- Shows how far a grinder's cross slide has been fed. The operator must be able to read 0.025 mm on the work's diameter, and to zero the dial by hand at any position.
- It sits on the feed screw, which moves the slide 1 mm a turn. The screw's journal is 14.94 mm in diameter.
- Datum: the front face of the fixed bearing bracket. The bracket is 78 mm in diameter, with an index line on its rim.
- A thrust bearing's washer lies 5 mm inside that face. Round it, at the mouth, is a felt ring of 26 mm bore that keeps out grinding dust.
- The handwheel's hub begins 30 mm in front of the face. Its pull, up to 300 N, passes through this part to the bearing.
- 60 are made a year.

A reading of 0.025 mm on diameter is 0.0125 mm of feed, so one turn needs at least 80 lines. I cut 100, which makes each line 0.01 mm of feed and 0.02 on diameter. At 78 mm across, the dial is flush with the bracket's index line and its lines are 2.45 mm apart. Each fifth is longer. Without figures the 20 long lines look alike: the operator can't tell which is zero, nor read off the feed. So every tenth line has its number at its end, from 0 to 90, in figures 3 mm high, where 6 mm of the rim is free. They count hundredths of a millimetre of feed, rise as the slide is fed towards the work, and stand upright to an operator who looks down over the handwheel.

A 26 mm hub reaches 5.3 mm back through the felt to the bearing's washer and leaves 0.3 mm between dial and bracket. Between its chamfers it bears from 16 to 25 mm across, and carries the 300 N at 300 / (π x (25² - 16²) / 4) = 1.04 MPa.

In front a 36 mm neck fills the space to the handwheel. It is 17 mm long, room for the 16 mm head of an M4 thumb screw, which locks the dial to the journal. Loosened, it lets the dial turn to zero on its reamed 15 mm bore.

The dial is turned from free-cutting steel, and the lines and figures are milled, the figures with a 0.5 mm cutter.

The part in build123d (millimetres):

```python
"""Cross dial. Its thumb screw locks it to the cross screw, and frees it to be zeroed.

z runs towards the handwheel; the bracket's front face lies at z = 36.
"""

import math
from functools import cache
from build123d import *

X, Y, Z, ORIGIN = Vector(1, 0, 0), Vector(0, 1, 0), Vector(0, 0, 1), (0, 0, 0)
CUT = Mode.SUBTRACT
TICK_D = 1.5
TICK_DEPTH = 0.15
FEED_SEATS = (9, 22)
BRACKET_L = 36
FEED_WHEEL_Z = 66
CROSS_DIAL_D, CROSS_TICKS, DIAL_NECK = 78, 100, (36, 49)  # the neck's diameter and start
FEED_JOURNAL_D = 15
JOURNAL_PLAY = 0.06
FIGURE_STEP, FIGURE_H, FIGURE_Z, FIGURE_PITCH = 10, 3, 45, 2.3  # lines from figure to figure; height, middle along z, and pitch of the digits
FIGURE_STROKE, FIGURE_DEPTH = 0.5, 0.2  # the cutter rounds the corners, which are drawn square
DIGITS = ("01540", "15", "013245", "0132354", "02315", "102354", "104532", "015", "2015423", "320154")  # strokes through six corners: 0 1 at the top, 2 3, 4 5 at the foot


def facing(place, way):
    """A frame at place whose z points along way."""
    way = Vector(way)
    return Plane(origin=place, x_dir=Y if abs(way.X) > 0.5 else X, z_dir=way).location


def polar(r, degrees):
    return r * math.cos(math.radians(degrees)), r * math.sin(math.radians(degrees))


def figure(plane, outline):
    """A sketch through corners of (u, v), or (u, v, size): a positive size rounds the corner, a negative one chamfers it."""
    with BuildSketch(plane) as section:
        with BuildLine():
            Polyline([p[:2] for p in outline], close=True)
        make_face()
        for u, v, size in (p for p in outline if len(p) == 3 and p[2]):
            corner = section.vertices().sort_by_distance((u, v, 0))[0]
            if size > 0:
                fillet(corner, size)
            else:
                chamfer(corner, -size)
    return section.sketch


def turned(profile, at=ORIGIN, way=Z, mode=Mode.ADD, arc=(0, 360)):
    """A closed outline of (r, z) revolved about way."""
    frame = Plane(facing(at, way) * Rot(0, 0, arc[0]))
    revolve(figure(Plane(frame.origin, frame.x_dir, -frame.y_dir), profile), Axis(frame.origin, frame.z_dir), arc[1] - arc[0], mode=mode)


def boss(d, places, way, length, mode=Mode.ADD):
    with Locations(*[facing(p, way) for p in places]):
        Cylinder(d / 2, length, align=(Align.CENTER, Align.CENTER, Align.MIN), mode=mode)


def drill(d, places, way, depth):
    boss(d, places, way, depth, CUT)


def hexagon(flats, place, way, length, mode=Mode.ADD):
    with BuildSketch(Plane(facing(place, way))) as section:
        RegularPolygon(flats / 2, 6, major_radius=False)
    extrude(section.sketch, length, dir=way, mode=mode)


def ticks(d, count, place, way, length=3.5):
    """Graduations on a rim, from the edge at place along way; each fifth is longer."""
    frame = facing(place, way)
    for marks, reach in (([k for k in range(count) if k % 5], length), (range(0, count, 5), length + 2)):
        if marks:
            drill(TICK_D, [(frame * Pos(*polar((d + TICK_D) / 2 - TICK_DEPTH, 360 * k / count))).position for k in marks], way, reach)


def numbers(d, count):
    """The numbers of the graduations on a rim, with their heads towards the lines."""
    size = (FIGURE_H - FIGURE_STROKE) / 2
    for k in range(0, count, FIGURE_STEP):
        out, digits = Vector(*polar(1, 360 * k / count), 0), str(k)
        with BuildSketch(Plane(out * (d / 2 - FIGURE_DEPTH) + Z * FIGURE_Z, out.cross(Z), out)) as section:
            for n, digit in enumerate(digits):
                middle = (n - (len(digits) - 1) / 2) * FIGURE_PITCH
                corners = [(middle + (c % 2 - 0.5) * size, (1 - c // 2) * size) for c in map(int, DIGITS[int(digit)])]
                for (x0, y0), (x1, y1) in zip(corners, corners[1:]):
                    with Locations(((x0 + x1) / 2, (y0 + y1) / 2)):
                        Rectangle(abs(x1 - x0) + FIGURE_STROKE, abs(y1 - y0) + FIGURE_STROKE)
        extrude(section.sketch, 1, dir=out, mode=CUT)


CAP_HEAD = {3: (5.5, 2.5), 4: (7, 3), 5: (8.5, 4), 6: (10, 5), 8: (13, 6), 10: (16, 8)}  # head, key
CLEARANCE = {3: 3.4, 3.5: 4, 4: 4.5, 5: 5.5, 6: 6.6, 8: 9, 10: 11, 12: 13.5}
HEXAGON = {4: (7, 3.2, 2.8), 5: (8, 4.7, 3.5), 6: (10, 5.2, 4), 8: (13, 6.8, 5.3), 10: (16, 8.4, 6.4), 12: (18, 10.8, 7.5), 16: (24, 14.8, 10)}  # flats, nut, head
ROUND_HEAD = {3: (5.6, 2.4), 3.5: (6.6, 2.9), 4: (8, 3.1), 5: (9.5, 2.75), 6: (10.5, 3.3), 8: (14, 4.4)}


@cache
def make_screw(kind, d, length):
    with BuildPart() as screw:
        if kind == "TAPPING":
            turned([(0, 0), (d / 2, 0), (d / 2, 0.8 * d - length), (0.35, -length), (0, -length)])
        else:
            turned([(0, 0), (d / 2, 0), (d / 2, 0.5 - length), (d / 2 - 0.5, -length), (0, -length)])
        if kind == "ISO4762":
            head, key = CAP_HEAD[d]
            turned([(0, 0), (head / 2, 0), (head / 2, 0.9 * d), (0.45 * head, d), (0, d)])
            hexagon(key, (0, 0, d), -Z, 0.55 * d, CUT)
        elif kind == "ISO4017":
            hexagon(HEXAGON[d][0], ORIGIN, Z, HEXAGON[d][2])
        elif kind == "ISO4026":
            hexagon(d / 2, ORIGIN, -Z, 0.5 * d, CUT)
        else:
            head, high = ROUND_HEAD[d]
            rim = (0.15 if kind == "ISO7380" else 0.45) * high
            turned([(0, 0), (head / 2, 0), (head / 2, rim), (0.38 * head, (rim + 2 * high) / 3), (0.22 * head, high), (0, high)])
            hexagon(0.6 * d, (0, 0, high), -Z, 0.6 * high, CUT)
    return screw.part


class Screws:
    """A pattern of like screws: places are under the heads, way is where the shanks point."""
    def __init__(self, kind, d, length, places, way):
        self.kind, self.d, self.length, self.places, self.way = kind, d, length, places, way

    def moved(self, frame):
        """The same screws as seen from another frame."""
        return Screws(self.kind, self.d, self.length, [(frame * Pos(p)).position for p in self.places], (frame * Pos(self.way)).position - frame.position)

    @property
    def hole(self):
        return CLEARANCE[self.d]

    @property
    def counterbore(self):
        return math.ceil(CAP_HEAD[self.d][0] + 1)

    @property
    def tips(self):
        return [Vector(p) + self.way * self.length for p in self.places]

    def clear(self, sink=0, depth=None, corner=0):
        drill(self.hole, self.places, self.way, depth or self.length)
        for place in self.places if sink else ():
            turned([(0, 0), (self.counterbore / 2, 0, corner), (self.counterbore / 2, sink), (0, sink)], place, -self.way, CUT)

    def tap(self, beyond=3):
        drill(round(0.77 * self.d, 1) if self.kind == "TAPPING" else self.d, self.places, self.way, self.length + beyond)

    def at(self, frame=Location()):
        return [frame * facing(p, -self.way) * make_screw(self.kind, self.d, self.length) for p in self.places]

    def under(self, frame, grip, piece):
        """A nut or washer on each shank, grip from the head."""
        return [frame * facing(Vector(p) + self.way * grip, self.way) * piece for p in self.places]

    @property
    def name(self):
        return f"{self.kind} {'' if self.kind == 'TAPPING' else 'M'}{self.d:g}x{self.length:g}"


CAP = "ISO4762"
DIAL_SCREW = Screws(CAP, 4, 16, [(0, (FEED_JOURNAL_D - JOURNAL_PLAY) / 2 + 16, (DIAL_NECK[1] + FEED_WHEEL_Z) / 2)], -Y)  # with a knurled head
FELT_RING = (26, 36, 4)  # bore, outside, width

hub, face, r, (neck, back) = FEED_SEATS[1] + 9, BRACKET_L + 0.3, CROSS_DIAL_D / 2, DIAL_NECK
with BuildPart() as dial:
    turned([(FEED_JOURNAL_D / 2, hub, -0.5), (FELT_RING[0] / 2, hub, -0.5), (FELT_RING[0] / 2, face), (r, face), (r, back, -1), (neck / 2, back), (neck / 2, FEED_WHEEL_Z, -0.5),
            (FEED_JOURNAL_D / 2, FEED_WHEEL_Z, -0.5)])
    ticks(CROSS_DIAL_D, CROSS_TICKS, (0, 0, face), Z)
    numbers(CROSS_DIAL_D, CROSS_TICKS)
    DIAL_SCREW.tap()

result = dial.part
```
